- Covers the charging port of a pool robot and stays attached when open.
- Datum: the port's axis at the panel's top face; y rearward, z up, in mm.
- Port well: 20 across at the top, 7.5 deep. Two charging pins end at z −1.
- Behind the panel, the deck has a notch 8.6 wide, y 20.8 to 24.2. The deck is 2.5 thick there, and the panel's rear edge is at y 22.
- A row of lights ends 16.3 in front of the axis and must stay visible.
- It opens by about 100° with a wet fingertip, at every charge.
- Down to 5 m of chlorinated water; the socket is itself watertight, so the flap keeps out dirt. Sun on the poolside.
- 20,000 a year.

A flap that bends at every charge, in sun and chlorine, suits silicone, compression moulded in one piece with its hinge.

The plug is a ring 20.5 mm outside and 4 mm deep. In the 20 mm well it is squeezed 0.25 mm a side, which holds it shut. Its hollow middle, 16 mm across, clears the pins. At depth the water only pushes it further in.

The pad is 28 × 31 mm and 4 mm thick. A thin tab stands 4 mm out in front for the fingertip and stops just short of the lights.

The hinge is a tether 8 mm wide and 1.4 mm thick, which goes down through the notch. A cross bar 16 mm wide at its end lies under the deck and can't pass the 8.6 mm notch.

The model, in CadQuery:

```python
"""Port flap. The brief's datum, the port's axis at the panel's top face, lies at y = PORT_Y, z = TOP_Z here."""

import cadquery as cq

WALL = 2.5
TOP_Z = 176
PORT_Y = 80
PORT_D = 20
TETHER_W, TETHER_T, TETHER_Y = 8, 1.4, 102.5
FLAP_HALF, FLAP_Y, FLAP_Z = 14, (68, 99), 180

front, rear = FLAP_Y
lip = (
    cq.Workplane("XY", origin=(0, front - 4, FLAP_Z - 2.2))
    .box(14, 7, 2.2, centered=(True, False, False))
    .edges("|Z")
    .fillet(1.5)
)
flap = (
    cq.Workplane("XY", origin=(0, front, TOP_Z))
    .box(2 * FLAP_HALF, rear - front, FLAP_Z - TOP_Z, centered=(True, False, False))
    .edges("|Z")
    .fillet(3)
    .union(lip)
    .faces(">Z")
    .edges()
    .fillet(0.6)
)

# The tether goes down behind the panel, and its cross bar is shut in under the deck
outer, under_deck = TETHER_Y + TETHER_T, TOP_Z - WALL - 0.2
tether = (
    cq.Workplane("YZ")
    .polyline([
        (rear - 1, TOP_Z),
        (TETHER_Y, TOP_Z),
        (TETHER_Y, under_deck - 3),
        (outer, under_deck - 3),
        (outer, TOP_Z + 0.6),
        (outer - 0.8, TOP_Z + TETHER_T),
        (rear - 1, TOP_Z + TETHER_T),
    ])
    .close()
    .extrude(TETHER_W / 2, both=True)
)
cross_bar = (
    cq.Workplane("XY", origin=(0, TETHER_Y + 0.5, under_deck - 3))
    .box(2 * TETHER_W, TETHER_T + 1.5, 3, centered=(True, False, False))
)

# A ring that plugs the port
ring = cq.Workplane("XY", origin=(0, PORT_Y, TOP_Z - 4)).circle((PORT_D + 0.5) / 2).extrude(4)
recess = cq.Workplane("XY", origin=(0, PORT_Y, TOP_Z - 5)).circle((PORT_D - 4) / 2).extrude(6.5)

result = flap.union(tether).union(cross_bar).union(ring).cut(recess)
```
